A rack unit hangs at the rear on two flat steel bars, one in each side rail. This part holds one bar in its rail and lets it slide lengthwise to suit the rack's depth.

Datum: x inward from the rail's outer face, z up from its underside.
- Rail: wall x 0 to 1.5; roof underside at z 41.9, reaching in to x 30. The wall has a window 170 long, z 14 to 23.
- Bar: x 1.9 to 4.9, z 23.1 to 41.5, square edges. It runs through the full window length.
- A ball slide fills the space below z 21.6.
- A moving drawer side passes at x 12 to 15, up to z 34.5. A fixed box starts at x 17.6.
- Load: the bar's far end takes about 25 N, up or down, 419 beyond the guide. This puts up to 90 N on one end of the guide.
- Indoors, dry. 6,000 a year.

The bar needs support below and on its inner side, while the rail already gives roof and wall. A Z-section in 1 mm DC01 does this: laser-cut, bent twice, welded in, then powder-coated with the rail.

- **Ledge:** its top is at z 23, 0.1 under the bar. It passes through the window to the rail's outer face, where stitch welds hold it. It just fits above the slide.
- **Web:** 0.4 from the bar, so the bar slides freely but cannot lean far.
- **Top flange:** 11 wide, for spot welds under the roof. It passes over the drawer side with 6 to spare.
- **Length:** 169, which fits the window with 0.5 at each end. A long guide lowers the end forces from the overhanging bar.
- **Bend radius:** 0.5 inside. With a radius of 1 the bar's square lower corner would touch the bend.

CAD program (FreeCAD, mm):

```python
"""Guide. Spot-welded under the rail's roof; its ledge, stitch-welded in the wall's window, carries the bar.

Here x runs outward from the rack unit's middle, and the rail's outer face is at RAIL_X; y is 0 at the guide's mid-length; z is up from the rail's underside.
"""

import FreeCAD as App
import Part
from FreeCAD import Vector

RAIL_X = 224.6
RAIL_H = 43.4
RAIL_T = 1.5
WALL_X, ROOF_Z = RAIL_X - RAIL_T, RAIL_H - RAIL_T
SLOT_Y = (480, 650)
BAR_T = 3
BAR_PLAY = 0.4
BAR_X = WALL_X - BAR_PLAY
GUIDE_T, GUIDE_R, GUIDE_Z, GUIDE_W = 1, 0.5, 22, 11

web, half, e = BAR_X - BAR_T - BAR_PLAY, (SLOT_Y[1] - SLOT_Y[0]) / 2 - 0.5, GUIDE_R + GUIDE_T


def point(x, z):
    return Vector(x, -half, z)


def line(start, end):
    return Part.LineSegment(start, end).toShape()


def bend(start, end, centre):
    radius = start.distanceToPoint(centre)
    middle = centre + ((start + end) * 0.5 - centre).normalize() * radius
    return Part.Arc(start, middle, end).toShape()


top = point(web - e, ROOF_Z - e)
bottom = point(web + GUIDE_R, GUIDE_Z + e)
p = [
    point(web - GUIDE_W, ROOF_Z),
    point(web - e, ROOF_Z),
    point(web, ROOF_Z - e),
    point(web, GUIDE_Z + e),
    point(web + GUIDE_R, GUIDE_Z + GUIDE_T),
    point(RAIL_X, GUIDE_Z + GUIDE_T),
    point(RAIL_X, GUIDE_Z),
    point(web - GUIDE_T + e, GUIDE_Z),
    point(web - GUIDE_T, GUIDE_Z + e),
    point(web - GUIDE_T, ROOF_Z - e),
    point(web - e, ROOF_Z - GUIDE_T),
    point(web - GUIDE_W, ROOF_Z - GUIDE_T),
]
profile = Part.Wire([
    line(p[0], p[1]),
    bend(p[1], p[2], top),
    line(p[2], p[3]),
    bend(p[3], p[4], bottom),
    line(p[4], p[5]),
    line(p[5], p[6]),
    line(p[6], p[7]),
    bend(p[7], p[8], bottom),
    line(p[8], p[9]),
    bend(p[9], p[10], top),
    line(p[10], p[11]),
    line(p[11], p[0]),
])
guide = Part.Face(profile).extrude(Vector(0, 2 * half, 0))

result = guide
Part.show(result)
```
